Design the disc that closes the rear of a small air cylinder in a gripper, 1,500 a year. It is pushed in from the front through a 32 bore into a 31.5 seat and comes to rest on a lip with a 30 opening; measured forward from that lip, the piston's 16 boss must stop on the disc at 4.5. Air at up to 0.6 MPa and the piston, with up to 530 N, both push it toward the lip and never away from it, and it must not leak.

Every load pushes the disc onto the lip, so it needs no circlip or thread. A light press of 0.06 in the seat keeps it in place, and at 31.56 it still passes the 32 bore.

It is turned from 6061-T6 bar and anodised. The thickness of 4.5 puts the piston's stop where it is asked for. The piston's push on the middle is the worse load, and over the 30 opening it bends the disc to only about 20 MPa.

A press fit alone isn't a reliable air seal, so an O-ring of 29 x 1.5 sits in a groove 2 wide and 1.2 deep, which squeezes the cord by a fifth. The groove is in the middle of the edge and both rims have the same 0.3 chamfer, so the disc can go in either way round.

The part in CadQuery (millimetres):

```python
"""Rear cover."""

import cadquery as cq

LEAD = 0.3  # lead-in at seats, pins and spigots
REAR_SEAT_D, REAR_COVER_L, REAR_PRESS = 31.5, 4.5, 0.06  # the lip carries the pressure on the rear cover
REAR_GASKET = (29, 1.5, 2, 1.2)


def ring(inner, outer, at, width):
    """A ring or groove between two diameters."""
    return cq.Workplane("XY").workplane(offset=at).circle(outer / 2).circle(inner / 2).extrude(width)


d = REAR_SEAT_D + REAR_PRESS
cover = (
    cq.Workplane("XY")
    .circle(d / 2)
    .extrude(REAR_COVER_L)
    .edges("%CIRCLE")
    .chamfer(LEAD)
    .cut(ring(REAR_SEAT_D - 2 * REAR_GASKET[3], d, (REAR_COVER_L - REAR_GASKET[2]) / 2, REAR_GASKET[2]))
)

result = cover
```
